Final gear of a wheel drive; it turns the steel shaft that it sits on. z = 0 is the inner face of the shaft's lower bush.

- Shaft: hexagon head, 8 mm across flats, z = 1.6 to 5.8 mm. Above it a 30-degree cone runs from 6 mm down to a 2.96 mm stem.
- Under the head: a washer 12 mm across, top at z = 1.6 mm, which this gear must not rub.
- Cover's thrust rim: z = 10.9 mm, 5.7 to 7 mm across, with a pocket 0.5 mm deep inside it.
- Driving pinion: acetal, 12 teeth, module 0.8, 20 degrees, shift +0.3, at 17.2 mm, z = 0.9 to 8.9 mm. Its own wheel, 13.4 mm in tip radius, starts at z = 8.9 mm.
- 0.9 N m in a stall, 105 rpm, both ways, with inward thrust from the wheel.
- 600,000 a year.

At 0.9 N m this gear carries the drive's highest load: 0.9 / 0.0124 = 73 N on its teeth. I use glass-filled nylon, which is stronger than the pinion's acetal and wears better against it than acetal would.

The centre distance gives 31 teeth. Their face is 7.1 mm wide, nearly all the height below the pinion's wheel, with 0.9 mm left between them.

A hexagon socket with 0.04 mm of play takes the shaft's head. It is a push fit: the flats drive even if it moulds slack. The hub round it is 12.6 mm across and leaves 1.7 mm of wall at the corners. Its foot is set back 1 mm, so it clears the washer by 0.3 mm.

A sleeve, 6.6 mm across, rises beside the pinion's wheel to 0.3 mm short of the thrust rim. Head and rim thus shut the gear in without a clip. Both faces are cored to a 2 mm web in the middle, so rim and teeth shrink evenly from the disc gate at the sleeve's end.

CAD program (CadQuery, mm):

```python
"""Output gear. Shut in between the top of the shaft's head and the cover's boss, which its sleeve reaches.

Here z = 0 is the cover's outer face, 15 mm above the inner face of the shaft's lower bush, which lies at z = -15.
"""

import math
import cadquery as cq


def polar(radius, angle):
    return (radius * math.cos(math.radians(angle)), radius * math.sin(math.radians(angle)))


DRAFT = 1
LEAD_IN = 0.3
INSIDE_R = 0.5
MESH_OUT = (0.8, 12, 31, -14)
PRESSURE_ANGLE = 20
SHIFT = 0.3  # added on each pinion, taken off each wheel
ROOT_ROUND = 0.25  # of the module
BACKLASH = 0.06  # off each tooth
OUT_WHEEL = (-14.1, -7)
OUT_WEB = 2
GEAR_RIM = 2.7  # modules
END_PLAY = 0.15  # each way
VESTIGE = 0.5
WHEEL_BUSH, WHEEL_BUSH_TOP = (6, 9, 6), -15
COVER_BUSH, COVER_BUSH_TOP = (3, 5, 3), -0.6
WASHER = (6.4, 12, 1.6)
HEAD_HEIGHT = 4.2
GEAR_HEX = 8
HEX_PLAY = 0.04  # a push fit: whether it moulds tight or slack, the flats drive, and the shaft's head and the cover hold
DIE_CONE = 30  # degrees a side, from the wire's size down to the cover's journal
HEAD_FOOT = WHEEL_BUSH_TOP + WASHER[2]
HEAD_TOP = HEAD_FOOT + HEAD_HEIGHT
OUT_HUB_D, OUT_HUB_FOOT, SLEEVE_D, SLEEVE_BORE = 12.6, -13.1, 6.6, 3.2
COVER_BOSS_FOOT = COVER_BUSH_TOP - COVER_BUSH[2] - VESTIGE
SLEEVE_TOP = COVER_BOSS_FOOT - 2 * END_PLAY


def turned(profile):
    """A body of revolution about the Z axis, from (radius, z) points."""
    return cq.Workplane("XZ").polyline(profile).close().revolve(360, (0, 0, 0), (0, 1, 0))


def slope(height, draft=DRAFT):
    return abs(height) * math.tan(math.radians(draft))


def post(diameter, start, end, draft=DRAFT):
    """A drafted boss, or the pin for a drafted hole: the diameter holds at z = start."""
    return turned([(0, start), (diameter / 2, start), (diameter / 2 - slope(end - start, draft), end), (0, end)])


def root_radius(module, teeth, shift):
    return module * (teeth / 2 - 1.25 + shift)


def tip_radius(module, teeth, shift):
    return module * (teeth / 2 + 1 + shift)


def toothed(module, teeth, shift, foot, top):
    """Involute teeth, the first on +X."""
    alpha = math.radians(PRESSURE_ANGLE)
    pitch, root, tip = module * teeth / 2, root_radius(module, teeth, shift), tip_radius(module, teeth, shift)
    base = pitch * math.cos(alpha)
    thickness = module * (math.pi / 2 + 2 * shift * math.tan(alpha)) - BACKLASH

    def half(radius):
        roll = math.acos(min(base / radius, 1))
        return math.degrees(thickness / 2 / pitch + math.tan(alpha) - alpha - math.tan(roll) + roll)

    low, step = max(base, root + ROOT_ROUND * module), 360 / teeth
    flank = [low + (tip - low) * part for part in (0, 0.15, 0.4, 0.7, 1)]
    outline = cq.Workplane("XY", origin=(0, 0, foot)).moveTo(*polar(low, -half(low)))
    for k in range(teeth):
        mid = k * step
        outline = (
            outline
            .spline([polar(r, mid - half(r)) for r in flank[1:]], includeCurrent=True)
            .threePointArc(polar(tip, mid), polar(tip, mid + half(tip)))
            .spline([polar(r, mid + half(r)) for r in flank[-2::-1]], includeCurrent=True)
            .threePointArc(polar(root, mid + step / 2), polar(low, mid + step - half(low)))
        )
    return outline.close().extrude(top - foot)


def wheel_of(mesh, foot, top):
    return toothed(mesh[0], mesh[2], -SHIFT, foot, top)


def dish(mesh, inner, face, floor):
    """The ring that cores a gear wheel out between hub and rim."""
    outer, lean = root_radius(mesh[0], mesh[2], -SHIFT) - GEAR_RIM * mesh[0], slope(floor - face, 2 * DRAFT)
    ring = turned([(inner, face), (outer, face), (outer - lean, floor), (inner + lean, floor)])
    return ring.faces(">Z" if floor > face else "<Z").edges().fillet(INSIDE_R)


def hex_socket(across_flats, mouth, foot):
    """A socket for one of the shaft's hexagons, with a lead-in."""
    r = (across_flats + HEX_PLAY) / 2
    cone = r + 2 * LEAD_IN
    return (
        cq.Workplane("XY", origin=(0, 0, mouth))
        .polygon(6, 2 * r / math.cos(math.radians(30)))
        .extrude(foot - mouth)
        .union(turned([(0, mouth), (cone, mouth), (0, mouth + cone)]))
    )


def cone_length(wide, narrow):
    return (wide - narrow) / math.tan(math.radians(DIE_CONE))


middle, bore = sum(OUT_WHEEL) / 2, SLEEVE_BORE / 2
mouth = bore + (WHEEL_BUSH[0] - COVER_BUSH[0]) / 2

gear = wheel_of(MESH_OUT, *OUT_WHEEL)
for face, way in zip(OUT_WHEEL, (-1, 1)):
    gear = gear.cut(dish(MESH_OUT, OUT_HUB_D / 2, face, middle + way * OUT_WEB / 2))

result = (
    gear
    .cut(post(OUT_HUB_D + 1, OUT_WHEEL[0], OUT_HUB_FOOT, draft=0))
    .union(post(SLEEVE_D, OUT_WHEEL[1], SLEEVE_TOP))
    .cut(hex_socket(GEAR_HEX, OUT_HUB_FOOT, HEAD_TOP))
    .cut(turned([
        (0, HEAD_TOP),
        (mouth, HEAD_TOP),
        (bore, HEAD_TOP + cone_length(mouth, bore)),
        (bore, SLEEVE_TOP),
        (0, SLEEVE_TOP),
    ]))
)
```
